- Task: holds two small claws on the front of a toy robot and ties its two side plates together.
- Side plates: inner faces 19 mm apart. Each has a hexagon hole, 4.2 mm across flats, through 3 mm, with a corner pointing forward. The line through both holes is the datum.
- Claws: one on each side, on an axis 9.1 mm ahead of the datum at the same height. Each has a peg 4.2 mm long that grips in a round 4 mm hole and enters from outside. Its hub bears on a face 8.7 mm from the middle.
- Below: a toothed disc of 25.4 mm diameter faces forward, its centre 16.7 mm under the datum, from 8.7 to 14.9 mm ahead.
- Behind: another piece begins 2.4 mm behind the datum.
- Force: up to 30 N to push in a claw.
- 150,000 a year, assembled by children.

A bar across the robot carries a hexagon key at each end, and two short arms run forward from it to the eyes. The keys stop the fork from swinging when a claw is knocked. They go into the plates as those are closed, so nothing else holds the fork.

I mould it in ABS. The parting runs through the eyes and the bar, and a slide at each side forms an eye's hole and the key beside it. Between the main mould halves, the two upper lands of each key would catch by 0.09 mm. Each eye is 4.2 mm long, to match the claw's peg, and 7.6 mm across, which clears the disc below. The bar is 3.6 x 6 mm, and a pocket from below leaves walls of 1.2 mm.

The worst moment is in building. A push of 30 N on an eye bends its 3.6 x 3 mm arm inward: 30 N x 7.3 mm is 219 N mm, or about 34 MPa. That is close to what ABS takes, so this push is to be tested.

The part in CadQuery (millimetres):

```python
"""Front fork. Its two eyes lie on the y axis; the bar behind them is keyed into both chassis sides."""

import math

import cadquery as cq

DRAFT = 1
BITE, PEG_ROOM = 0.1, 0.1  # across: the lands over the hole, and the peg between them under it
LAND_W, LAND_L, LAND_RAMP = 0.7, 1.8, 0.4
LEAD_IN = 0.3
FLOAT = 0.2  # each key starts this far inside the bar's end
KEY_FLATS = 4.2  # hexagon pegs in hexagon sockets
GEARBOX_HALF = 9.5
CHASSIS_T = 3
CLAW_AT, FORK_ROOT_X = (-17.6, 16.7), -8.5
FORK_EYE_R, FORK_IN, FORK_OUT, FORK_HOLE = 3.8, 4.5, 8.7, 4
FORK_BAR, FORK_ARM_H = (3.6, 6), 3
FORK_POCKET = (1.2, 15, 4.8)


def turned(profile, arc=360):
    """A solid of revolution about z from (radius, z) points."""
    return cq.Workplane("XZ").polyline(profile).close().revolve(arc, (0, 0), (0, 1))


def hex_peg(flats, length, lead_in=LEAD_IN):
    """A hexagon peg along +z, corners on x, with a lead-in at its tip."""
    corners = flats / math.cos(math.radians(30))
    return cq.Workplane("XY").polygon(6, corners).extrude(length).faces(">Z").edges().chamfer(lead_in)


def land_profile(d, start, end):
    """(radius, z) points of a land for a hole of d, with a ramp at either end that isn't at z = 0."""
    crest, foot = (d + BITE) / 2, d / 2 - PEG_ROOM
    return [(foot, max(start - LAND_RAMP, 0)), (crest, start), (crest, end), (foot, end + LAND_RAMP)]


def push_key(flats, length, spans=((0, LAND_L),)):
    """The peg for a hexagon socket, with lands on every other flat."""
    key = hex_peg(flats - PEG_ROOM, length)
    for span in spans:
        land = cq.Workplane("XZ").polyline(land_profile(flats, *span)).close().extrude(LAND_W, both=True)
        for angle in (30, 150, 270):
            key = key.union(land.rotate((0, 0, 0), (0, 0, 1), angle))
    return key


def blind_hole(d, depth, mouth=0.2):
    """The room of a hole that runs along +z from a chamfered mouth."""
    return turned([(0, 0), (d / 2 + mouth, 0), (d / 2, mouth), (d / 2, depth), (0, depth)])


root = FORK_ROOT_X - CLAW_AT[0]

eye = cq.Workplane("XZ", origin=(0, -FORK_IN, 0)).circle(FORK_EYE_R).extrude(FORK_OUT - FORK_IN)
arm = cq.Workplane("XY", origin=(root / 2, -(FORK_IN + FORK_OUT) / 2, 0)).box(
    root, FORK_OUT - FORK_IN - 0.6, FORK_ARM_H
)
hole = (
    blind_hole(FORK_HOLE, FORK_OUT - FORK_IN)
    .rotate((0, 0, 0), (1, 0, 0), -90)
    .translate((0, -FORK_OUT, 0))
)
key = (
    push_key(KEY_FLATS, CHASSIS_T)
    .rotate((0, 0, 0), (1, 0, 0), 90)
    .translate((root, FLOAT - GEARBOX_HALF, 0))
)
bar = (
    cq.Workplane("XY", origin=(root, 0, 0))
    .rect(FORK_BAR[0], 2 * GEARBOX_HALF)
    .extrude(FORK_BAR[1] / 2, both=True, taper=DRAFT)
)
pocket = (
    cq.Workplane("XY", origin=(root, 0, -FORK_BAR[1] / 2))
    .rect(*FORK_POCKET[:2])
    .extrude(FORK_POCKET[2], taper=DRAFT)
)

fork = eye.union(arm).cut(hole).union(key).mirror("XZ", union=True).union(bar).cut(pocket)

result = fork
```
